- Transmits a small gear motor's torque to a stainless steel spool, and lets go when the motor is pulled off by hand under load.
- Torque: 0.40 N m rated, 0.46 N m at most.
- Datum: the motor's front face, on its axis.
- Shaft: 3 mm, 2.5 mm over its flat, 7 mm long. The flat starts at 1.3 mm. A 6 mm boss round it is 1 mm high.
- The motor's housing has a front wall that ends at 3 mm, with a 6.2 mm hole round the shaft.
- Spool: six face dogs on a ring from 8.4 to 12 mm in diameter, each 18 degrees wide with flanks leaning 10 degrees. Tips at 6.0 mm, roots at 9.4 mm.
- The spool's bush has a 12 mm bore and starts at 8.4 mm.
- It must mesh from any angle, because the spool turns freely when the motor is off.
- Quantity: 200 a year.

Sliding dogs call for a metal unlike the spool's stainless steel, so I choose brass C360. It also turns, mills and broaches easily.

A 5.6 mm hub starts 0.3 mm clear of the motor's boss and passes through the wall's 6.2 mm hole. The disc behind it can then sit just 0.3 mm in front of the wall, which keeps the unit short. At 11.4 mm the disc clears the 12 mm bush, which its dogs enter by 0.45 mm.

The D bore is 4.2 mm long and bonded to the shaft. On the round part alone, 0.46 N m gives the adhesive about 11 MPa, and the flat backs it up.

Six dogs, 3.35 mm high at their points, match the spool's, with about 0.5 mm free at tips and roots. Their flanks lean 10 degrees to ease the pull under torque, and their pointed tips turn the spool into mesh.

CAD program (CadQuery, mm):

```python
"""Coupling. Z = 0 is the hub's free end, 1.3 mm in front of the motor's face; Z points toward the spool."""

import math
import cadquery as cq

EDGE_BREAK = 0.3
SHAFT_D = 3
SHAFT_FLAT = 2.5
COUPLING_D = 11.4
COUPLING_HUB = (5.6, 2)
COUPLING_DISC = 2.2
COUPLING_PLAY = 0.04
DOGS, DOG_BORE, DOG_H, DOG_SHOULDER, DOG_ANGLE, DOG_FLANK, DOG_ROOT, DOG_CLEAR = 6, 8.4, 3.5, 2.6, 18, 10, 1, 0.4
DRUM_D = 12
COUPLING_ROOT = COUPLING_HUB[1] + COUPLING_DISC


def dog_flank():
    """A dog's side, across from the radius on which it bears and up from its root: the foot, the shoulder and the point."""
    across = lambda z: ((DOG_H + DOG_CLEAR) / 2 - z) * math.tan(math.radians(DOG_FLANK))
    return [(across(0), 0), (across(DOG_SHOULDER), DOG_SHOULDER), (across(DOG_SHOULDER) - (DOG_H - DOG_SHOULDER), DOG_H)]


def dog_gap():
    """The room between two dogs, centred on X, from their root upward."""
    foot, shoulder, point = dog_flank()
    half, top = 180 / DOGS - DOG_ANGLE / 2, (point[0] - 0.5, DOG_H + 0.5)
    side = (
        cq.Workplane("YZ")
        .polyline([foot, (DRUM_D / 2, 0), (DRUM_D / 2, top[1]), top, shoulder])
        .close()
        .extrude(DRUM_D)
        .edges("|X").edges("<Z").edges("<Y")
        .fillet(DOG_ROOT)
        .rotate((0, 0, 0), (0, 0, 1), -half)
    )
    beyond = cq.Workplane("XY").box(4 * DRUM_D, 2 * DRUM_D, 2 * DRUM_D, centered=(True, False, True))
    return side.cut(beyond).mirror("XZ", union=True)


def d_section(play=0.0):
    return (
        cq.Sketch()
        .circle((SHAFT_D + play) / 2)
        .push([(0, SHAFT_FLAT + play / 2)])
        .rect(SHAFT_D, SHAFT_D, mode="s")
        .reset()
    )


gap = dog_gap().translate((0, 0, COUPLING_ROOT))
coupling = (
    cq.Workplane("XY")
    .circle(COUPLING_HUB[0] / 2)
    .extrude(COUPLING_HUB[1])
    .faces(">Z").workplane()
    .circle(COUPLING_D / 2)
    .extrude(COUPLING_DISC + DOG_H)
    .faces(">Z").edges()
    .chamfer(EDGE_BREAK)
    .faces(">Z").workplane()
    .circle(DOG_BORE / 2)
    .cutBlind(-DOG_H)
)
for i in range(DOGS):
    coupling = coupling.cut(gap.rotate((0, 0, 0), (0, 0, 1), i * 360 / DOGS))
coupling = coupling.cut(cq.Workplane("XY").placeSketch(d_section(COUPLING_PLAY)).extrude(COUPLING_ROOT))

result = coupling
```
